- A screen across a cellar robot's chassis. It separates the lift's gear unit, behind it, from the lift carriage that moves up and down in front.
- Heights count from the chassis floor, distances forward from the front face of a cross tube 120 mm high.
- Floor: three M6 threads 23 mm ahead of the tube, at the middle and 450 mm either side. The floor ends at 40 mm.
- Sides: two beams, 40 mm high, leave 1,152 mm between them. The lead of an emergency stop runs along the left one's inner face, 20 mm up, and takes 9 mm of that. Above the beams the mast's guide rails stand 1,226 mm apart, and the carriage's roller plates pass just inside them.
- Above: a basin's sloping underside, 448 mm up at the screen. It falls to the rear, where a drain collar hangs down to 418 mm. The basin must still lift out: it is raised 22 mm and drawn forward.
- In front: hanging leads and moving parts pass 75 mm ahead of the tube.
- Load: only splashes and hosing.
- It must come off for work on the gear unit. Ten a year.

Only water and stray hands have to be kept out, so thin sheet is enough: 1.9 mm stainless 304, laser-cut and bent once. The bend makes a 30 mm foot that takes the screws and stiffens the lower edge.

Hands are not kept out at the ends. Above the beams about 60 mm stays open between the screen and each guide rail, and a hand fits through to the turning lift shaft. The carriage's roller plates pass through that gap, so a wider screen can't close it. The shaft therefore needs a fixed sheet cover of its own on either side of the gear unit, and the lift drive's designer is asked for both. Each is a box 70 mm square inside, closed all round and made in two halves. It runs from the gear unit to the bearing on the mast's column, about 660 mm on the left and 325 mm on the right. The shaft's axis lies 241 mm above the floor and 130 mm behind the cross tube's front face, so the covers stand behind the tube, on brackets bolted to its top, and the screen needs no change for them. The lift must not run until they are on.

The roller plates stay open to a hand even then, so the main switch has to be locked off before anyone reaches in there. A sign at each end of the screen's front says so. The signs are self-adhesive, of laminated polyester film for wet rooms, and go on the degreased sheet before it is fitted.

The screen stands 5 mm ahead of the cross tube, and its foot ends at 35 mm, still on the floor and well short of the moving parts. It is 436.6 mm high, which leaves about 11 mm under the basin. With the basin raised 22 mm, its drain collar passes about 3 mm over the screen, so neither has to be removed for the other. At 1,106 mm long it has 23 mm to spare at the right end and 14 mm at the left, beside the emergency stop's lead. That is enough to tilt it out by hand, with its cut edge kept off the lead.

Three 6.6 mm holes, 18 mm from the bend line, leave room for the screw heads in front of the upright part. The sheet weighs about 7.7 kg.

The part in CadQuery (millimetres):

```python
"""Apron. y = 0 is its rear face, 5 mm ahead of the cross tube; z = 0 is the chassis floor.

The warning signs, stuck on at each end of its front, are not drawn.
"""

import cadquery as cq

SKIN = 1.9
T25 = 25.4
BEND = 2.5  # inside radius
CLEAR = {3: 3.4, 4: 4.5, 5: 5.5, 6: 6.6, 8: 9, 10: 11, 12: 13.5, 16: 17.5}
BASE_Z = 34
FLOOR = BASE_Z + T25
BEARER_X = 583
BEARER = 50
BEARER_IN = BEARER_X - BEARER / 2
BASIN_Z = 496
APRON_SCREW_X = (-450, 0, 450)

height = BASIN_Z - FLOOR
outer = BEND + SKIN  # outside radius

# shuts the lift drive off from the carriage
apron = (
    cq.Workplane("YZ")
    .moveTo(0, height)
    .lineTo(0, outer)
    .tangentArcPoint((outer, 0), relative=False)
    .lineTo(30, 0)
    .lineTo(30, SKIN)
    .lineTo(outer, SKIN)
    .tangentArcPoint((SKIN, outer), relative=False)
    .lineTo(SKIN, height)
    .close()
    .extrude(BEARER_IN - 5, both=True)
)

screw_holes = (
    cq.Workplane("XY")
    .pushPoints([(x, 18) for x in APRON_SCREW_X])
    .circle(CLEAR[6] / 2)
    .extrude(SKIN)
)

result = apron.cut(screw_holes)
```
